A toy dinosaur has small arms that children pose by hand. Each arm is a hollow shell of two halves with a hand trapped at the wrist. Wanted: the half of the right arm that faces outward.

Datum: the shoulder axis where it meets the seam, x forward, y up, z outward.

- The other half bears the shoulder joint. Its 2.2 mm screw comes from the inside at (15, -38), through a boss with a recess 4.9 mm across and 1 mm deep, and reaches z = 3.5. At (8, -18) it has a socket of 2.6 mm, 3.6 deep.
- The wrist axis is at (35, -29). The hand's hub is 11.6 mm across and reaches z = 3.5; its 4 mm pin reaches z = 6.4.
- An O-ring of 4 x 1.5 mm round that pin must be squeezed to 1.2 mm, so that the hand stays where it is put.
- The toy, 1.1 kg, may be lifted by a hand.
- It should look like a scaly, muscular arm.
- 60,000 a year.

This is a half shell in ABS, injection moulded and parted on the seam. The cavity forms the muscles and scales, and the core forms everything inside. The wall is 1.6 mm, but up to 2.7 mm at the wrist. The scale grooves are only 0.35 mm deep, so they do not cut far into it.

No screw shows on the outside. The boss at (15, -38) has a blind pilot hole, and its end stands 1 mm past the seam as a spigot that fits the other half's recess. A 2.4 mm peg at (8, -18) is the second locating point, so the halves cannot twist about the screw.

At the wrist a pocket 12.4 mm across clears the hand's hub. Behind it a seat 8 mm across ends at z = 4.7, which is 1.2 mm beyond the hub's face, and that squeezes the O-ring as asked. A 4.25 mm hole then takes the pin to z = 6.7. A domed boss over the wrist gives this stack its depth.

The dome is low, with its top at z = 8.5, which leaves 1.8 mm of ABS over the middle of the pin's hole. A fuller dome, up to z = 11, would leave 4.3 mm. The forearm is 7.4 mm high at its end, so that the dome covers it. Its hollow runs on into the pocket, up to 1.6 mm from the O-ring's seat. If it stopped short, the forearm would be solid for almost 5 mm, three times the wall, so the outside would sink there and the part would cool slowly. At the pocket's edge about 15 mm² of ABS still join wrist and forearm. When the toy hangs from its hand, its 11 N pull mostly across the forearm, and bend it there with up to 11 x 6.2 = 68 N mm. On a section modulus of about 17 mm³ that makes 4 MPa, a tenth of what ABS bears.

A ring round the pin's hole stays up to 2.7 mm thick, since the O-ring's seat and the hole lie one behind the other there. A slight sink may still show on the dome.

The peg is a cross of two plates, 0.8 mm thick, and runs on up to the skin as four ribs, about 1 mm thick there. The core cannot reach behind a round peg, so that would need a solid post. With a shoulder round the peg the post would be 4.8 mm across, again three times the wall, and even at the peg's own 2.4 mm it would be half as thick again as the wall, so the scales over it would sink.

The part in FreeCAD (millimetres):

```python
"""Right arm outer."""

import math
import FreeCAD as App
import Part
from FreeCAD import Vector

DRAFT = 0.8  # bosses, ribs and windows
SKIN_DRAFT = 2  # sculpted skins lean so much at the parting
DEEP = 45  # past the wall of any half shell
UP = Vector(0, 0, 1)


def sin(a):
    return math.sin(math.radians(a))


def cos(a):
    return math.cos(math.radians(a))


def tan(a):
    return math.tan(math.radians(a))


def polar(at, r, a):
    return (at[0] + r * cos(a), at[1] + r * sin(a))


def turned(points, a, at=(0, 0)):
    """Points turned by a about the origin, which is then put at `at`."""
    return [(at[0] + x * cos(a) - y * sin(a), at[1] + x * sin(a) + y * cos(a)) for x, y in points]


def wire(outline, z=0.0, grow=0.0):
    """A closed polygon through the corners (x, y), with its sides moved outward by grow."""
    points = [Vector(x, y, z) for x, y in outline]
    hand = math.copysign(1, sum(a.cross(b).z for a, b in zip(points, points[1:] + points[:1])))
    normals = [(b - a).normalize().cross(UP * hand) for a, b in zip(points, points[1:] + points[:1])]
    points = [p + (m + n) * (grow / max(1 + m.dot(n), 0.02)) for p, m, n in zip(points, normals[-1:] + normals, normals)]
    return Part.makePolygon(points + points[:1])


def prism(outline, z0, z1, draft=DRAFT, grow=0.0):
    """The outline at z0, carried to z1; it widens on the way by the draft, or narrows if that is negative."""
    return Part.makeLoft([wire(outline, z0, grow), wire(outline, z1, grow + abs(z1 - z0) * tan(draft))], True, True)


def post(at, d, z0, z1, draft=DRAFT):
    """A round boss or hole, d across at z0, which widens or narrows toward z1 as a prism does."""
    base, way, h = Vector(at[0], at[1], z0), Vector(0, 0, math.copysign(1, z1 - z0)), abs(z1 - z0)
    if draft:
        shape = Part.makeCone(d / 2, d / 2 + h * tan(draft), h, base, way)
    else:
        shape = Part.makeCylinder(d / 2, h, base, way)
    return shape.rotated(base, UP, 17)


def lathe(profile, at=(0, 0)):
    """A closed wire in the XZ plane turned about an upright axis."""
    solid = Part.Face(profile).revolve(Vector(0, 0, 0), UP, 360)
    return solid.rotated(Vector(0, 0, 0), UP, 23).translated(Vector(at[0], at[1], 0))


def crown(r, z, high):
    """The arc of a ball's top, from its rim to the axis."""
    a = math.degrees(math.atan2(high, r))
    middle = Vector(r / 2 / cos(a), 0, z + high - r / 2 / cos(a) * tan(a / 2))
    return Part.Arc(Vector(r, 0, z), middle, Vector(0, 0, z + high)).toShape()


def below(z):
    return Part.makeBox(1200, 1200, 200, Vector(-600, -600, z - 200))


def bezier(*poles):
    curve = Part.BezierCurve()
    curve.setPoles(list(poles))
    return curve.toShape()


def evenly(rows, step):
    """Rows at even steps, on curves that pass through the given ones and never overshoot them."""
    gaps = [max(math.dist(a[:2], b[:2]), math.dist(a[2:4], b[2:4]), abs(a[4] - b[4])) for a, b in zip(rows, rows[1:])]
    rates = [[(v - u) / h for u, v in zip(a, b)] for a, b, h in zip(rows, rows[1:], gaps)]
    slopes = [rates[0], *([2 * p * q / (p + q) if p * q > 0 else 0 for p, q in zip(a, b)] for a, b in zip(rates, rates[1:])), rates[-1]]
    out, count = [], max(round(sum(gaps) / step), 7)
    for i in range(count):
        s, k = i * sum(gaps) / (count - 1), 0
        while k < len(gaps) - 1 and s > gaps[k]:
            s, k = s - gaps[k], k + 1
        t, h = s / gaps[k], gaps[k]
        out.append([(1 + 2 * t) * (1 - t) ** 2 * a + t * (1 - t) ** 2 * h * p + t * t * (3 - 2 * t) * b + t * t * (t - 1) * h * q for a, b, p, q in zip(rows[k], rows[k + 1], slopes[k], slopes[k + 1])])
    return out


class Skin:
    """A sculpted body, lofted through rows (xa, ya, xb, yb, height, na, nb, crest, base).
    Each row is an arch from a to b. Its halves are as full as na and nb say (2 an ellipse, 5 nearly square), its top lies at the share `crest` of the way, and its feet at z = base.
    start and end: the depth of a round cap beyond that row, and how flat its top stays (1 a dome, 0.4 a barrel); without one the end is open."""

    def __init__(self, rows, start=None, end=None, step=7):
        self.rows, self.caps, self.step = [(*r, *(2.3, 2.3, 0.5, 0)[len(r) - 5:]) for r in rows], (start, end), step

    @staticmethod
    def axes(row, toward):
        a, b = Vector(*row[:2]), Vector(*row[2:4])
        across = (b - a).normalize()
        along = Vector(across.y, -across.x, 0)
        return a, b, across, along * math.copysign(1, along.dot(Vector(*toward[:2]) + Vector(*toward[2:4]) - a - b))

    def laid(self, wall):
        rows = []
        for k, row in enumerate(self.rows):
            before, after = self.rows[max(k - 1, 0)], self.rows[min(k + 1, len(self.rows) - 1)]
            a, b, across, _ = self.axes(row, before if k else after)
            ways = [Vector(*after[i:i + 2]) - Vector(*before[i:i + 2]) for i in (0, 2)]
            a, b = [p + across * (s * wall * w.Length / w.cross(across).Length) for p, w, s in zip((a, b), ways, (1, -1))]
            rows.append((a.x, a.y, b.x, b.y, row[4] - wall * math.hypot(1, (after[4] - before[4]) / ((ways[0] + ways[1]).Length / 2)), *row[5:]))
        for cap in self.caps:
            a, b, _, inward = self.axes(rows[0], rows[1])
            if cap:
                middle, first = a + (b - a) * rows[0][7], rows[0]
                for f in (0.97, 0.9, 0.8, 0.65, 0.5, 0.3, 0.12):
                    p, q = [middle + (e - middle) * f - inward * ((cap[0] - wall) * (0.85 * math.sqrt(1 - f * f) + 0.15 * (1 - f))) for e in (a, b)]
                    rows = [(p.x, p.y, q.x, q.y, first[4] * f ** cap[1], *first[5:]), *rows]
            elif wall:
                a, b = [p - inward * (0.4 * abs(wall)) for p in (a, b)]
                rows[0] = (a.x, a.y, b.x, b.y, *rows[0][4:])
            rows.reverse()
        return evenly(rows, self.step)

    def solid(self, wall=0.0):
        """The body above its parting, less a wall all round; it runs a little past the parting."""
        rows, wires = self.laid(wall), []
        sunk = 0.5 + 0.3 * wall
        for k, row in enumerate(rows):
            a, b, _, along = self.axes(row, rows[k + 1] if k + 1 < len(rows) else rows[k - 1])
            along = along * (tan(SKIN_DRAFT * (3 if self.caps[2 * k > len(rows)] else 1)) * (1 - 2 * k / (len(rows) - 1)) * (1 if k + 1 < len(rows) else -1))
            a, b = [p + Vector(0, 0, row[8] - sunk) for p in (a, b)]
            middle, edges = a + (b - a) * row[7], []
            h = row[4] + sunk
            up = Vector(0, 0, h) + along * h
            for foot, n in ((a, row[5]), (b, row[6])):
                full, inward = (2 ** (-1 / n) - 0.5) / 0.375, middle - foot
                lean = inward * min(abs(h) * tan(SKIN_DRAFT) / inward.Length, 0.3)
                edges.append(bezier(foot, foot + (up + lean) * full, middle + up - (inward - lean) * full, middle + up))
            edges.append(Part.LineSegment(b, a).toShape())
            wires.append(Part.Wire(edges))
        return Part.makeLoft(wires, True, False, False, 8)


def clipped(cell, panel):
    """What lies of a polygon inside a convex one."""
    hand = math.copysign(1, sum(a[0] * b[1] - a[1] * b[0] for a, b in zip(panel, panel[1:] + panel[:1])))
    for a, b in zip(panel, panel[1:] + panel[:1]):
        side, out = [hand * ((b[0] - a[0]) * (p[1] - a[1]) - (b[1] - a[1]) * (p[0] - a[0])) for p in cell], []
        for p, q, s, t in zip(cell, cell[1:] + cell[:1], side, side[1:] + side[:1]):
            out += [p] * (s >= 0) + ([(p[0] + (q[0] - p[0]) * s / (s - t), p[1] + (q[1] - p[1]) * s / (s - t))] if s * t < 0 else [])
        cell = out
    return [p for p, q in zip(cell, cell[1:] + cell[:1]) if math.dist(p, q) > 1.2]


GROOVE, GROOVE_DEPTH = 0.7, 0.35  # between the scales, which stand in even rows


def scales(panel, wide, high, z0, z1=DEEP):
    """The grooves round a convex panel and between its six-sided scales, as a tool that reaches from z0 up."""
    xs, ys, cells = [p[0] for p in panel], [p[1] for p in panel], []
    for j in range(round((max(ys) - min(ys)) / high) + 2):
        for i in range(round((max(xs) - min(xs)) / wide) + 2):
            x, y = min(xs) + (i + j % 2 / 2) * wide, min(ys) + (j + 0.3) * high
            cell = clipped([(x + u * wide / 2, y + v * high) for u, v in ((1, -0.37), (1, 0.37), (0, 0.63), (-1, 0.37), (-1, -0.37), (0, -0.63))], panel)
            sides = list(zip(cell, cell[1:] + cell[:1]))
            if len(cell) > 2 and sum(a[0] * b[1] - a[1] * b[0] for a, b in sides) > 1.15 * sum(math.dist(a, b) for a, b in sides):
                cells.append(prism(cell, z0 - 1, z1 + 1, -0.1, -GROOVE / 2))
    return prism(panel, z0, z1, 0.1, GROOVE / 2).cut(cells).Solids


WRIST = (35, -29)
THIN = 1.6

UPPER_ARM = [(0, 1, 13, 0, 6), (4, -8, 10.5, 8, 7), (8, -19, 7.8, 0, 7.5), (6, -31, 7.3, -12, 7.5), (3, -42, 8.5, -12, 7.8)]
FOREARM = [(5, -42, 6.5, 113, 6.3), (15, -38, 7.2, 113, 7.4), (25, -33.5, 5.4, 113, 6.8), (33, -30, 4.6, 113, 7.4)]  # the outer half ends lower, under its low dome


def limb(rows, start, end):
    return Skin([(*polar(r, -r[2], r[3]), *polar(r, r[2], r[3]), r[4], 2.2, 2.2) for r in rows], start, end, step=3.5)


SMALL = (2.2, 4.2)  # tapping screws: thread and head; pilots are 0.8 of the thread
PEG, PEG_LONG = 2.4, 3
CORD, SQUEEZED = 1.5, 1.2  # an O-ring, squeezed by a fifth, presses two faces together and keeps a limb as it is set
IN_WALL = 6.3  # between the hollow's ceiling and the outer skin, over the screw


def skin_deep(skin, depth, tools):
    """What tools take from a skin if they sink no deeper than depth."""
    core = skin.solid(depth)
    return [s for tool in tools for s in tool.cut(core).Solids]


def pilot_boss(at, screw, gap=0.0):
    """The boss and its spigot, which stands 1 past the parting."""
    return post(at, 2 * screw[0] + 0.3, -gap - 1, IN_WALL, 0.6)


def pilot_hole(at, screw, deep, gap=0.0):
    return post(at, 0.8 * screw[0], -gap - 1.2, deep, -0.55)


def peg(at):
    outline = [(0, 0.5), (PEG / 2, 0.5), (PEG / 2, 0.4 - PEG_LONG), (PEG / 2 - 0.4, -PEG_LONG), (0, -PEG_LONG), (0, 0.5)]
    return lathe(Part.makePolygon([Vector(r, 0, z) for r, z in outline]), at)


def crossed(at, thick, z0, z1, grow=0.0):
    """Two plates that cross at a peg, so thick at z0; they widen toward z1, and stand clear of the seam line that lathe leaves."""
    return [prism(turned([(-PEG, -thick / 2), (PEG, -thick / 2), (PEG, thick / 2), (-PEG, thick / 2)], a, at), z0, z1, 0.6, grow) for a in (68, 158)]


ARM_SCREW, ARM_PEG, HAND_HALF, HAND_PIN = (15, -38), (8, -18), 3.5, 4


def arm_half():
    upper, fore = limb(UPPER_ARM, (12, 0.9), (8, 1)), limb(FOREARM, (3, 1), None)

    # the hollow runs on into the hub's pocket, up to a wall round the O-ring's seat
    room = upper.solid(THIN).fuse(limb(FOREARM, (4, 1), None).solid(THIN))
    ribs = crossed(ARM_PEG, 0.9, -1, DEEP, -tan(0.6))  # 0.9 thick at the parting
    room = room.cut([*ribs, post(WRIST, HAND_PIN + 2.7 * CORD + 2 * THIN, HAND_HALF, DEEP, 0.6)])

    # the outer dome is low, to keep the wall over the pin thin
    side = Part.makePolygon([Vector(0, 0, 8.5), Vector(0, 0, 1), Vector(5.7, 0, 1), Vector(5.5, 0, 5)])
    hub = lathe(Part.Wire([*side.Edges, crown(5.5, 5, 3.5)]), WRIST)
    half = upper.solid().fuse(fore.solid()).fuse(hub)
    half = half.cut(room.Solids).cut(below(0))
    half = half.cut(post(WRIST, 12.4, HAND_HALF + 0.2, -1))
    half = half.cut(post(WRIST, HAND_PIN + 0.25, 3, HAND_HALF + 3.2, 0))

    # a cross, in line with its ribs
    plates = crossed(ARM_PEG, 0.7, -PEG_LONG - 1, 1)
    cross = peg(ARM_PEG).common(plates[0].fuse(plates[1]))
    half = half.fuse(pilot_boss(ARM_SCREW, SMALL)).fuse(cross)

    half = half.cut([pilot_hole(ARM_SCREW, SMALL, 5.6), post(WRIST, HAND_PIN + 2.7 * CORD, 3, HAND_HALF + SQUEEZED, 0)])
    return half.cut(skin_deep(upper, GROOVE_DEPTH, scales([(3, -8), (10, -6), (13, -20), (8, -37), (3, -37)], 4.5, 4, 4)))


result = arm_half()
Part.show(result)
```
